Please design the sealing plate of a hand-operated vacuum gate valve. It slides 166 mm to clear a 150 mm bore. To shut, it meets a stop 83 mm from the bore's axis, and balls then press it onto its seat. Heights start at its inner face, at rest.

- Seat: flat, 75.5 to 84 mm radius, 8.3 mm beyond that face. The 152 x 3.53 mm O-ring must not rub in travel.
- Balls: eighteen, 8 mm, centres 0.76 mm above the face. They lie on a 64 mm radius centred 6.5 mm toward the shaft, at 21, 30, 42, 58, 79, 101, 122, 145 and 168° either side of it. They move 13 mm away from the shaft and must then not push back.
- Return leaf: 56 mm wide, underside 5 mm up, four vented M4 screws 15 mm apart, 31 mm beyond the axis.

1.6 bar from either side (3.0 kN), 10⁻⁷ mbar, 120 °C. 1,500 yearly.

A 6 mm disc of 6061-T6, 166 mm across, stops 8 mm clear of the bore when open. Its rim is turned, the rest milled. 

- **Tracks:** each ball starts in a 3.24 mm deep end, climbs an 11 mm curved ramp and runs onto a 3 mm flat. The ramp starts at about 22° and ends level, so leverage grows with the load and the flat returns no push. The plate lifts 2.18 mm.
- **Seal:** the dovetail is 2.55 mm deep, so the ring stands 0.98 mm proud and clears the seat by 1.32 mm in travel. Locked, the metal stands 0.12 mm off the seat, which squeezes the ring 0.86 mm, or 24%. 1.6 bar from behind can close that gap; the ring is then squeezed 0.98 mm, or 28%, and the seat takes the rest of the load. The 3.2 mm opening holds the 3.53 mm cord in. A 6.5 mm drop hole admits the cutter and vents the groove.
- **Ledge:** 5 mm high, it carries the leaf. Its screw holes stop 3.2 mm short of the sealing side, so they cannot leak through, and the vented screws let out the gas beneath them.

CAD program (CadQuery, mm):

```python
"""Gate. Z = 0 is its inner face, and the shaft lies toward +X.

SEAT_Z counts from midway between this plate and the counter plate, which faces it GAP away and takes the balls' thrust.
"""

from math import cos, radians, sin, tan
import cadquery as cq

SEAT_Z = 13.5
PLATE_R, GATE_T, COUNTER_T, PLATE_EDGE, GAP = 83, 6, 7, 0.5, 10.4
SEAL_R, DOVETAIL, DOVETAIL_DEEP, DOVETAIL_ANGLE, LIP_R, DROP_HOLE = 77.8, 6.2, 2.55, 55, 0.3, 6.5  # for O-ring 152 x 3.53
GATE_ROW_X = -31
ROW_PITCH = 15
ROW_SCREWS = 4
ROW_DEEP = 7.8
BAR_W = 12
BAR_L = 56
LEDGE_H = 5
LEDGE_ROUND = 2
BALL_D, BALL_R, BALL_ANGLES = 8, 64, (21, 30, 42, 58, 79, 101, 122, 145, 168)  # closer toward the shaft, so that the locked balls share the load evenly
RAMP_L, FLAT_L, SEAT_GAP = 11, 3, 0.12  # ball tracks, and what the locked gate stands off its seat while the counter plate bears on its own; seats and flats are held to 0.03
SHUT_X = 336
HANDLE_X = 349
LOCK = HANDLE_X - SHUT_X
GATE_LIFT, COUNTER_LIFT = SEAT_Z - GAP / 2 - GATE_T - SEAT_GAP, SEAT_Z - GAP / 2 - COUNTER_T
FLAT_DEEP = BALL_D - (GAP + GATE_LIFT + COUNTER_LIFT) / 2
GUIDE_X = LOCK / 2
ROW = [(k - (ROW_SCREWS - 1) / 2) * ROW_PITCH for k in range(ROW_SCREWS)]
SOCKETS = [(GUIDE_X + BALL_R * cos(radians(a)), side * BALL_R * sin(radians(a))) for side in (1, -1) for a in BALL_ANGLES]


def ball_track(lift):
    """From the ball at rest, a curved ramp that runs out into a flat: the locked gate puts no load on the shaft."""
    r = BALL_D / 2
    path = (
        cq.Workplane("XZ")
        .moveTo(-RAMP_L - FLAT_L, lift)
        .lineTo(-RAMP_L, lift)
        .tangentArcPoint((0, 0), relative=False)
    )
    track = cq.Workplane("YZ", origin=(-RAMP_L - FLAT_L, 0, lift)).circle(r).sweep(path)
    for end in track.faces("%PLANE").vals():
        cap = (
            cq.Workplane(cq.Plane(end.Center(), (0, 1, 0), end.normalAt()))
            .moveTo(-r, 0)
            .threePointArc((0, -r), (r, 0))
            .close()
            .revolve(180, (0, 0, 0), (-1, 0, 0))
        )
        track = track.union(cap)
    return track.val()


def locking_plate(thick, lift, row_x):
    """A disc with a ledge for the leaf spring and a track for each ball."""
    ledge = (
        cq.Workplane(origin=(row_x, 0, 0))
        .rect(BAR_W, BAR_L)
        .extrude(LEDGE_H)
        .edges("|Z")
        .fillet(LEDGE_ROUND)
    )
    track = ball_track(lift)
    tracks = (
        cq.Workplane(origin=(0, 0, BALL_D / 2 - FLAT_DEEP - lift))
        .pushPoints(SOCKETS)
        .eachpoint(lambda loc: track.moved(loc), True)
    )
    return (
        cq.Workplane()
        .circle(PLATE_R)
        .extrude(-thick)
        .edges("%CIRCLE")
        .chamfer(PLATE_EDGE)
        .union(ledge)
        .cut(tracks)
    )


floor = DOVETAIL / 2
mouth = floor - DOVETAIL_DEEP / tan(radians(DOVETAIL_ANGLE))
half = [(floor, -1), (floor, 0), (mouth, 0), (floor, DOVETAIL_DEEP)]
points = [(SEAL_R + r, z - GATE_T) for r, z in half] + [(SEAL_R - r, z - GATE_T) for r, z in reversed(half)]
profile = cq.Sketch().polygon(points + points[:1]).vertices(">>X[1] or <<X[1]").fillet(LIP_R)
groove = cq.Workplane("XZ").placeSketch(profile).revolve(360, (0, 0, 0), (0, 1, 0))

# lets the dovetail cutter in, and vents the groove
drop_hole = cq.Workplane(origin=(0, SEAL_R, -GATE_T)).circle(DROP_HOLE / 2).extrude(DOVETAIL_DEEP)

gate = (
    locking_plate(GATE_T, GATE_LIFT, GATE_ROW_X)
    .faces(">Z")
    .workplane(origin=(GATE_ROW_X, 0, LEDGE_H))
    .pushPoints([(0, y) for y in ROW])
    .hole(4, ROW_DEEP)
    .cut(groove)
    .cut(drop_hole)
)

result = gate
```
